Two of these covers close round the tube of a robot's upper arm and give it a smooth skin that can be wiped and survives knocks. From the shoulder-end port face (z = 0), the Ø70 tube lies between end flanges whose visible collars are Ø117 up to z = 2.5 and Ø95 from z = 285.5 to 288, with ledges of Ø111.2 up to z = 9 and Ø89.2 from z = 279. The tube has an M3 thread on each of two opposite sides at z = 131.5, and a 19 mm wide tape is wound over z = 122 to 141 afterwards. The covers carry no arm load, should look slim between the collars, and 400 are used a year.

Both halves are the same moulding, so one ABS tool makes both. That works because one long edge has a 2 mm tongue and the other is plain: turned round, each half's tongue lies behind its partner's plain edge and lines up the seam.

The skin is 2 mm thick and runs from Ø117 through a waist of Ø85 to Ø94. Three ribs, at z = 45, 160 and 240, rest on the tube, so a knock does not push the skin in. They are about 1 mm thick at the parting line, but 0.6° of draft a side widens them to about 2 mm at the crown, as thick as the skin. With the 0.6 mm fillets at their roots, sink may show there; I accept that.

One M3 screw holds each half. It sits in a Ø6 well whose 2 mm floor stands on the tube. The head ends about 2.3 mm below the surface, and the tape covers it. At the parting line the ends stop 0.5 mm short of the collars; their 0.6° of draft opens the gap at the crown to about 1.1 mm at the shoulder end and 1.0 mm at the other. A finer gap of 0.15 mm would be too tight: for each kelvin of warming the ABS grows about 0.019 mm more than the aluminium tube, so 16 K would use up the 0.3 mm of both ends, and a moulding of this length can itself come out 0.3 mm too long. Of the 1 mm that both ends now have, such a moulding leaves 0.7 mm, enough for about 37 K.

The part in build123d (millimetres):

```python
"""Upper arm cover. One of two like halves. A tongue on one edge lies behind the other half's plain edge, which lines them up and closes the seam.
Its ribs sit on the tube, and its screw lies in a well under the tape."""

from collections import namedtuple
from math import radians, tan
from types import SimpleNamespace as Sizes
from build123d import *

UPPER_ARM_LENGTH = 415
SLIP = 0.04
PITCH = {2: 0.4, 2.5: 0.45, 3: 0.5, 4: 0.7, 6: 1, 8: 1.25, 10: 1, 14: 1, 17: 1}
CLEAR = {2: 2.4, 2.5: 2.9, 3: 3.4, 4: 4.5, 6: 6.6, 8: 9}
SHAFT_25 = Sizes(d=25, bore=20, nose=23, tip=22, seat=28.5, bearing="6805", bearing_d=37, bearing_w=7, race_d=28.8, seal_d=35, tip_seal=(28, 4),
                 boss_d=44, screw=3, tube=19, tube_bore=15, tube_bearing=Sizes(d=17, bearing="6703", bearing_d=23, bearing_w=4, race_d=19),
                 ring_d=36, web=3.5, legs=(64, 80), carrier_screw=30, board_d=80, board_flat=29, pillar_circle=71, lid_screws=46,
                 shaft_ring=Sizes(groove=24.2, edge=27.7, t=1.2), bore_ring=Sizes(groove=38.2, edge=33.6, t=1.5), preload=50,
                 plug_h=16, tube_plug=(12.4, 16), port_plug=(22.5, 20.3), motor_plug=(18, -27), plug_slot=Sizes(length=15, width=12, x=0))
SPLINE_FACE = -1
SEAL_W = 4
LAND = 2.5
RING_ROOM = 3
STATOR_STEP = 1
NEST = 3
HUB_L = 5
WASHER_T = 0.5
SCREEN_T = 0.5
SCALE_W = 2.5
SCALE_HUB = 3.5
AIR = 0.5
BOARD_T = 1.6
BOARD_GAP = 2
RIB_T = 1
DRAFT = 0.6


def joint(name, shaft, **sizes):
    """One size of joint, with the stations that follow from its stack."""
    j = Sizes(name=name, shaft=shaft, **sizes)
    j.port_d, j.neck_d = j.barrel - 2, j.gear_d - 1
    j.spline_end = SPLINE_FACE + j.spline_w
    j.ring_start = j.spline_end + 0.5
    j.hat_end = j.ring_end + j.hat_t
    j.shoulder = j.hat_end + j.cap_t
    j.iron_start = j.shoulder + j.spigot
    j.iron_end = j.iron_start + j.stack
    j.seat = j.iron_end + j.spigot
    j.step_d, j.rear_bearing = j.stator_d - 2 * STATOR_STEP, j.seat - NEST
    j.plate_end = j.rear_bearing + shaft.bearing_w + 2
    j.plate_t, j.brake_end = j.plate_end - j.seat, j.plate_end + j.brake_w
    j.screen_end = j.brake_end + WASHER_T + SCREEN_T
    j.motor_ring = j.screen_end + AIR
    j.shaft_start, j.shaft_end = SPLINE_FACE - shaft.tip_seal[1] + AIR, j.motor_ring + SCALE_W + SCALE_HUB
    j.output_ring = j.shaft_end + AIR
    j.carrier = j.output_ring + SCALE_W + AIR
    j.board = j.carrier + shaft.web + BOARD_GAP
    j.cable_plate = j.board + BOARD_T + j.pillar
    j.front_shoulder = j.shoulder - RING_ROOM
    j.front_bearing = j.front_shoulder - shaft.bearing_w
    j.shaft_ring, j.seal = j.front_bearing - shaft.shaft_ring.t, j.front_bearing - LAND - SEAL_W
    j.tube_start, j.tube_end = -j.gap - HUB_L, j.carrier + shaft.tube_bearing.bearing_w
    j.lead_r = (j.stator_d + j.rotor_d) / 4 + 1
    return j


LARGE = joint("Large", SHAFT_25, barrel=118, front=61, port=67, arm_port=72, gap=10, seam=44, rim=(54, 65), crown=(45, 76),
              wall=4, web=10, pilot=100, port_bore=88, arm_circle=100, arm_screws=12, arm_screw=4, screw=4,
              gear=25, gear_d=110, gear_circle=102, gear_screws=12, race_d=90, ring_end=30, hat_t=3, hat_bore=88,
              spline_d=85, spline_w=10, flex_d=63, out_circle=77, out_screws=16, cap_t=4, spigot=6,
              stator_d=85, rotor_d=50, stack=20, plate_d=102, plate_circle=95, brake_d=63, brake_w=15, brake_screw=22,
              watts=400, motor_nm=1.6, amps=9, wire="AWG16", brake_nm=2, rated=87, peak=204, pillar=12, bundle=3.6, drive="Drive board 80",
              grams=dict(outer=470, inner=440, spline=185, flex=105, wave=120, stator=620, rotor=195, brake=300, disc=10, hub=15))
MEDIUM = joint("Medium", SHAFT_25, barrel=96, front=50, port=55, arm_port=55, gap=8, seam=36, rim=(44, 57), crown=(36, 68),
               wall=3.5, web=9, pilot=82, port_bore=72, arm_circle=81, arm_screws=8, arm_screw=4, screw=3,
               gear=20, gear_d=90, gear_circle=84, gear_screws=12, race_d=74, ring_end=25, hat_t=3, hat_bore=72,
               spline_d=70, spline_w=8, flex_d=50, out_circle=62, out_screws=16, cap_t=3, spigot=4.5,
               stator_d=70, rotor_d=41, stack=14, plate_d=84, plate_circle=78, brake_d=56, brake_w=12, brake_screw=18,
               watts=200, motor_nm=0.8, amps=6, wire="AWG18", brake_nm=1.2, rated=52, peak=107, pillar=8, bundle=3.3, drive="Elbow drive board",
               grams=dict(outer=275, inner=280, spline=110, flex=75, wave=65, stator=310, rotor=75, brake=190, disc=8, hub=12))
UPPER_ARM = Sizes(name="Upper arm", root=LARGE, tip=MEDIUM, span=UPPER_ARM_LENGTH - LARGE.arm_port - MEDIUM.arm_port,
                  root_d=117, waist=[(35, 113), (80, 97), (128, 85), (185, 87), (235, 92)], tip_d=94, band=(122, 141),
                  tube=70, tube_wall=5, socket=61, bundle=LARGE.bundle, ribs=(45, 160, 240), bosses=(131.5,))
COLLAR_W = 2.5
COVER_WALL = 2
WELL_D = 6
WELL_L = 28
TONGUE_L = 2
TONGUE_END = 12
END_GAP = 0.5  # to each collar at the parting line: room for warming and moulding scatter
ROOT_FILLET = 0.6
COVER_SEAM = Plane.ZX.offset(0.15)  # shows as a fine line
UP = Vector(0, 0, 1)
ALONG_X = Vector(1, 0, 0)
STANDING = (Align.CENTER, Align.CENTER, Align.MIN)
Holes = namedtuple("Holes", "spots d depth kind through sink", defaults=("drilled", False, 0))


def point(frame, at):
    return (frame * Pos(Vector(at))).position


def heading(frame, way):
    return point(frame, way) - frame.position


def drill_size(h):
    """Diameter and full depth of the drill that starts a hole."""
    if h.kind == "tapped":
        return round(h.d - PITCH[h.d] + 0.001, 2 if h.d < 3 else 1), h.depth + (3.7 if h.through else 1.6) * PITCH[h.d]
    if h.kind == "reamed":
        return round(h.d - (0.2 if h.d > 3 else 0.1), 1), h.depth + 0.6 + h.through
    return h.d, h.depth + 0.5 * h.through


def drill(patterns):
    for h in patterns:
        with Locations(*[Plane(at, z_dir=way) for at, way in h.spots]):
            Cylinder(h.d / 2, h.depth, align=STANDING, mode=Mode.SUBTRACT)
            if h.kind in ("tapped", "reamed") and not h.through:
                Cylinder(drill_size(h)[0] / 2, drill_size(h)[1], align=STANDING, mode=Mode.SUBTRACT)
            if h.sink:
                Cone(h.sink / 2, 1, h.sink / 2 - 1, align=STANDING, mode=Mode.SUBTRACT)


def half_section(corners):
    """Corners (diameter, z) of a turned shape; a third number chamfers that corner, or rounds it if negative."""
    with BuildSketch() as s:
        Polygon(*[(c[0] / 2, c[1]) for c in corners], align=None)
        for d, z, size in (c for c in corners if len(c) == 3):
            corner = s.vertices().sort_by_distance((d / 2, z, 0))[0]
            chamfer(corner, size) if size > 0 else fillet(corner, -size)
    return Plane.XZ * s.sketch


def turn(corners, frame=Location(), mode=Mode.ADD):
    revolve(frame * half_section(corners), Axis(frame.position, heading(frame, UP)), mode=mode)


def ring(outer, inner, z0, z1, frame=Location(), mode=Mode.ADD):
    turn([(inner, z0), (outer, z0), (outer, z1), (inner, z1)], frame, mode)


def block(x0, x1, width, z0, z1, mode=Mode.ADD):
    with Locations(((x0 + x1) / 2, 0, z0)):
        Box(x1 - x0, width, z1 - z0, align=STANDING, mode=mode)


def wells(spots, d):
    """Drafted cones that stand on screw seats: a moulding's bosses, or the wells in them."""
    with BuildPart() as p:
        with Locations(*[Plane(at, z_dir=-way) for at, way in spots]):
            Cone(d / 2, d / 2 + WELL_L * tan(radians(2 * DRAFT)), WELL_L, align=STANDING)
    return p.part


def waist_line(link, inset=0):
    rows = [(COLLAR_W + 0.1, link.root_d), *link.waist, (link.span - COLLAR_W - 0.1, link.tip_d)]
    return Edge.make_spline([Vector(d / 2 - inset, z) for z, d in rows])


def cover_radius(link, z):
    return waist_line(link).find_intersection_points(Axis((0, z, 0), ALONG_X))[0].X


def cover_solid(link, inset=0, run_out=0):
    line = waist_line(link, inset)
    start, end, past = line @ 0, line @ 1, Vector(0, run_out)
    with BuildPart() as p:
        with BuildSketch(Plane.XZ.rotated((0, 0, -90))):
            with BuildLine():
                add(line)
                Polyline(end, *[end + past] * bool(run_out), (0, end.Y + run_out), (0, start.Y - run_out), *[start - past] * bool(run_out), start)
            make_face()
        revolve(axis=Axis.Z)
    return p.part


def cover_spots(link, above):
    return [(Vector(0, link.tube / 2 + above, z), Vector(0, -1, 0)) for z in link.bosses]


def along_seam(link, section, run_out=0):
    """A strip that follows a cover's +x edge; section gives its corners from the cover's inner radius."""
    outlines = []
    for along in (k / 10 for k in range(-10, 11)):
        z, lean = link.span / 2 + along * (link.span / 2 - TONGUE_END + run_out), along * tan(radians(2 * DRAFT))
        outlines.append(Wire.make_polygon([(x, y, z - lean * y * bool(run_out)) for x, y in section(cover_radius(link, z) - COVER_WALL)]))
    return Solid.make_loft(outlines)


link = UPPER_ARM

with BuildPart() as inside:
    with BuildSketch(Plane.ZX):
        with Locations(*[(z, 0) for z in link.ribs]):
            Rectangle(RIB_T, link.root_d)
    extrude(amount=link.root_d / 2, taper=-DRAFT)
    for z in link.ribs:
        block(-link.root_d, COVER_WALL + 1.8 - cover_radius(link, z), 2 * TONGUE_L + 1, z - 2, z + 2, Mode.SUBTRACT)
    add(wells(cover_spots(link, -1), WELL_D + 3))
    ring(link.tube + SLIP, 0, 0, link.span, mode=Mode.SUBTRACT)
    add(cover_solid(link, COVER_WALL / 2), mode=Mode.INTERSECT)
with BuildPart() as p:
    add(cover_solid(link))
    add(cover_solid(link, COVER_WALL, 1), mode=Mode.SUBTRACT)
    add(inside.part)
    lining = p.faces().sort_by(SortBy.AREA)[-2]
    fillet([e for root in lining.inner_wires() for e in root.edges() if e.length > 2 * RIB_T], ROOT_FILLET)  # roots of ribs and bosses
    add(along_seam(link, lambda r: [(r - 1.2, -1), (r + 0.5, -1), (r - 1.5, ((r + 1) ** 2 - (r - 1.5) ** 2) ** 0.5)], 0.5))
    split(bisect_by=COVER_SEAM)
    add(along_seam(link, lambda r: [(r - 1.1, -TONGUE_L), (r - 0.25, -TONGUE_L), (r - 0.05, 1), (r - 1.15, 1)]))
    for z, way in ((COLLAR_W + END_GAP, 1), (link.span - COLLAR_W - END_GAP, -1)):
        split(bisect_by=Plane((0, 0, z), z_dir=(0, -tan(radians(DRAFT)), way)))
    add(wells(cover_spots(link, COVER_WALL), WELL_D), mode=Mode.SUBTRACT)
    drill([Holes(cover_spots(link, COVER_WALL), CLEAR[3], COVER_WALL + 1)])

result = p.part
```
